During defrost, hot propane flows from a valve to a freezer's evaporator coil. On its way it must thaw the aluminium drip tray under the coil.

Datum: x from the tray's middle, y to the rear from its gutter, z from the tray's underside at the gutter.

- Valve socket: 10.1 mm bore, 10 mm deep, mouth up at (-610, -120, 82).
- Coil socket: 10.2 mm bore, 10 mm deep, mouth facing left at (-175, -30, 125).
- The tray is 1 mm thick, rises 4° forward from the gutter, and ends at x = ±259. The coil's fins begin at z = 40.
- The insulated left wall reaches x = -305; its rim, at z = 162, has a notch at y = -10.
- A 2 mm capillary joins from above, just before the coil.
- Liquid from the coil must not run back into the part on the tray.
- 15 bar, -35 °C to hot gas, wet with melt water.
- 1,500 a year.

One unbroken pipe does the whole job, so no joint lies hidden under the coil. It is copper, 10 mm with a 1 mm wall, which fits both sockets for brazing. At 15 bar the wall carries under 10 MPa.

From the valve it rises, passes the notch in the wall and drops to the tray. There it runs along the gutter first, where the melt water gathers, and returns 160 mm further forward. That puts about 1.1 m of hot pipe on the metal to be thawed, below the fins.

Before the coil the pipe climbs over a crest about 30 mm higher than the coil's inlet, so liquid standing there cannot run back to the tray.

A 2 mm hole in the top of the last straight takes the capillary, 32 mm from the pipe's end and clear of the socket.

All bends have a 20 mm radius, twice the diameter, so the tube does not flatten. The pipe is drawn as bare copper, which on wet aluminium would eat the tray, so it still needs a coat of epoxy outside the joints.

The part in OpenSCAD (millimetres):

```openscad
// Hot gas line. The origin is on the floor, under the middle of the freezer's doors' face;
// the brief's datum lies at [0, GUTTER, SUMP], with the same directions.

$fn = 96;

ROOF = 1850;
UNIT = [-515, 410, ROOF];
HOT_GAS = [-95, 170, 95];
SOCKET = 10;
VALVE_L = 60;
RIM = 2075;
TRAY_T = 1;
GUTTER = 700;
SUMP = 1913;
GUTTER_H = 30;
FALL = 4;
COIL = [0, 582.5, 2013];
HAIRPINS = 6;
COLUMN_PITCH = 35;
TUBE_PITCH = 50;
TUBE_END = -175;
LINE_D = 10;
LINE_WALL = 1;
BEND_R = 20;
BEND_STEPS = 12;
COLUMNS = [for (k = [0 : HAIRPINS - 1]) COIL.y + (k - (HAIRPINS - 1) / 2) * COLUMN_PITCH];
// heights of the pipe's axis at the coil's socket, and in the wall's notch
PIPE_Z = COIL.z + TUBE_PITCH / 2;
EXIT_Z = RIM - LINE_D / 2;
FEED_X = -197;
RISER_X = -243;
LOOP_X = 230;
LOOP_YS = [530, GUTTER - 10];
CAPILLARY_D = 2;
TO_VALVE = UNIT + HOT_GAS + [0, 0, VALVE_L - 2 * SOCKET];

// The drip tray's underside, which falls to the gutter from both sides.
function tray_z(y) = SUMP + (y > GUTTER ? GUTTER_H : 0) + abs(y - GUTTER) * tan(FALL);

function on_tray(x, y, d) = [x, y, tray_z(y) + (TRAY_T + d / 2) / cos(FALL)];

TRAY_LOOP = [
    on_tray(RISER_X, LOOP_YS[0], LINE_D),
    on_tray(LOOP_X, LOOP_YS[0], LINE_D),
    on_tray(LOOP_X, LOOP_YS[1], LINE_D),
    on_tray(RISER_X, LOOP_YS[1], LINE_D)
];
HOT_GAS_LINE = concat(
    [
        [TUBE_END + SOCKET, COLUMNS[HAIRPINS - 1], PIPE_Z],
        [RISER_X, COLUMNS[HAIRPINS - 1], PIPE_Z],
        [RISER_X, COLUMNS[HAIRPINS - 3], RIM]
    ],
    TRAY_LOOP,
    [
        [RISER_X, LOOP_YS[1], EXIT_Z],
        [TO_VALVE.x, LOOP_YS[1], EXIT_Z],
        [TO_VALVE.x, TO_VALVE.y, EXIT_Z],
        TO_VALVE
    ]
);

function unit(v) = v / norm(v);

// v turned by angle t about the unit vector n
function spin(v, n, t) = v * cos(t) + cross(n, v) * sin(t) + n * (n * v) * (1 - cos(t));

// Direction of leg i, and the axis and angle of the bend at point i
function leg(p, i) = unit(p[i + 1] - p[i]);
function bend_axis(p, i) = unit(cross(leg(p, i - 1), leg(p, i)));
function bend_angle(p, i) = acos(leg(p, i - 1) * leg(p, i));

// A direction square to leg i, carried along the bends without twist
function side(p, i) =
    i == 0 ? unit(cross(leg(p, 0), [0, 0, 1]))
           : spin(side(p, i - 1), bend_axis(p, i), bend_angle(p, i));

// Stations [centre, tangent, side] round the bend at point i
function bend(p, i, r) =
    let (
        a = leg(p, i - 1),
        n = bend_axis(p, i),
        turn = bend_angle(p, i),
        u = side(p, i - 1),
        inward = r * cross(n, a),
        centre = p[i] - a * r * tan(turn / 2) + inward
    )
    [for (s = [0 : BEND_STEPS])
        let (t = turn * s / BEND_STEPS)
        [centre - spin(inward, n, t), spin(a, n, t), spin(u, n, t)]];

function stations(p, r) =
    let (last = len(p) - 1)
    concat(
        [[p[0], leg(p, 0), side(p, 0)]],
        [for (i = [1 : last - 1]) each bend(p, i, r)],
        [[p[last], leg(p, last - 1), side(p, last - 1)]]
    );

function ring(station, r, n) =
    let (u = station[2], w = cross(station[1], u))
    [for (k = [0 : n - 1]) station[0] + r * (cos(360 * k / n) * u + sin(360 * k / n) * w)];

// A tube along the points: its skin runs out along the outside and back through the bore.
module bent(points, d, r, wall) {
    n = $fn;
    path = stations(points, r);
    m = len(path);
    skin = concat(
        [for (i = [0 : m - 1]) each ring(path[i], d / 2, n)],
        [for (i = [m - 1 : -1 : 0]) each ring(path[i], d / 2 - wall, n)]
    );
    faces = [
        for (j = [0 : 2 * m - 1], k = [0 : n - 1])
            let (
                j1 = (j + 1) % (2 * m),
                k1 = (k + 1) % n,
                a = j * n + k,
                b = j1 * n + k,
                c = j1 * n + k1,
                e = j * n + k1
            )
            each [[a, b, c], [a, c, e]]
    ];
    polyhedron(points = skin, faces = faces, convexity = 10);
}

difference() {
    bent(HOT_GAS_LINE, LINE_D, BEND_R, LINE_WALL);
    // the capillary feeds in here
    translate([FEED_X, COLUMNS[HAIRPINS - 1], PIPE_Z])
        cylinder(d = CAPILLARY_D + 0.05, h = 10);
}
```
